An enclosed mains breaker has to hang on the left shelf post of our robot. The post is a square steel tube, 40 mm wide, and the box goes on its rear face, centred on it. Design the piece between the two.

The box is 84 mm wide, 174 mm high and 54 mm deep, and weighs about 0.5 kg. It is fixed by four M4 screws from the front, 33 mm to either side of its centre and 78 mm above and below. The breaker's earth wire ends in an M5 ring terminal, which must be joined to the post's metal close to the box. Expect vibration and weather. Five robots a year, with one each.

The screws lie 33 mm from the centre and the post ends at 20 mm, so the box can't be screwed to the post itself. A flat plate welded to the post reaches them.

It is 84 × 174 mm with 6 mm corners, so it backs the whole box and nothing sticks out. For half a kilogram, 2 mm S235 is enough, and it welds readily to the steel post.

Four 5.4 mm holes take press-in M4 nuts, so the box goes on from the front with one key. The nuts clear the post by 9 mm. A 5 mm hole, 31 mm to one side at mid-height, takes a pressed M5 earth stud; the ring terminal fits beside the post there. The blank is laser-cut without folds, then powder-coated with the post. Powder insulates, so the stud's thread and a 12 mm circle round it, on the post's side, are masked and stay bare for the ring terminal; the threads of the M4 nuts are plugged. Once the earth nut is tight, a dab of paint keeps the weather off the bare steel.

The model, in build123d:

```python
"""Backplate. Welded to the left post, behind the breaker box."""

from build123d import *

CLINCH = {3: (4.2, 6.3, 1.5), 4: (5.4, 7.9, 2), 5: (6.4, 8.7, 2), 6: (8.7, 11, 4)}  # hole, body, height
BACKPLATE_EARTH = (31, 0)
THIN_T = 2
BREAKER_BOX = (84, 174, 54)
BREAKER_SCREWS = [(x, z) for x in (-33, 33) for z in (-78, 78)]
CUT = Mode.SUBTRACT

with BuildPart() as plate:
    with BuildSketch():
        RectangleRounded(*BREAKER_BOX[:2], 6)
        with Locations(*BREAKER_SCREWS):
            Circle(CLINCH[4][0] / 2, mode=CUT)
        with Locations(BACKPLATE_EARTH):
            Circle(5 / 2, mode=CUT)
    extrude(amount=THIN_T)

result = plate.part
```
